A wooden volume knob has to grip a potentiometer shaft and come off again for repair. This insert does the gripping.

All distances run back from the shaft's end:
- the shaft is 6 mm thick, with a flat 1.5 mm off its axis along the last 12 mm;
- the potentiometer's threaded bush, 7 mm thick, begins at 13 mm and must not be touched;
- the knob's blind bore is 14 mm wide, and its bottom rests on the shaft's end; the insert is glued in against that bottom;
- an M4 set screw reaches the flat through the knob's side at 5.5 mm.

The screw must hold while a hand turns the shaft against its end stops, and survive being loosened many times. Indoor use, 300 a year.

Repeated loosening calls for a metal thread, and brass C360 turns and taps cleanly from bar.

The outside is 13.9 mm, which leaves 0.05 mm of glue all round in the knob's bore. The hole is reamed to 6 mm, so the knob runs true on the shaft. Between them stands a wall of 3.95 mm. At M4's pitch of 0.7 mm, that gives the set screw more than five turns of thread.

A length of 12 mm supports the knob along the whole flat and still ends 1 mm before the potentiometer's bush. The cross hole sits 5.5 mm from the front end, close to the middle, so the screw presses the shaft against a long stretch of bore on the far side.

Chamfers of 0.4 mm at both ends lead the insert into the knob and the shaft into the insert.

CAD program (FreeCAD, mm):

```python
"""Knob insert. Drawn where it sits in the knob: z = 0 is the knob's rear face, the shaft's end is at z = 16.5, and distances back from it run down."""

import FreeCAD as App
import Part
from FreeCAD import Vector

INSERT_D = 14
INSERT_L = 12
INSERT_SEAT = 16.5
INSERT_EDGE = 0.4
GLUE_GAP = 0.1
GRUB_D = 4
GRUB_Z = 11
SHAFT_D = 6

base = Vector(0, 0, INSERT_SEAT - INSERT_L)
knob_insert = Part.makeCylinder((INSERT_D - GLUE_GAP) / 2, INSERT_L, base)
knob_insert = knob_insert.cut(Part.makeCylinder(SHAFT_D / 2, INSERT_L, base))
rims = [e for e in knob_insert.Edges if isinstance(e.Curve, Part.Circle)]
knob_insert = knob_insert.makeChamfer(INSERT_EDGE, rims)

grub = Part.makeCylinder(GRUB_D / 2, INSERT_D, Vector(0, 0, GRUB_Z), Vector(0, -1, 0))

result = knob_insert.cut(grub)
Part.show(result)
```
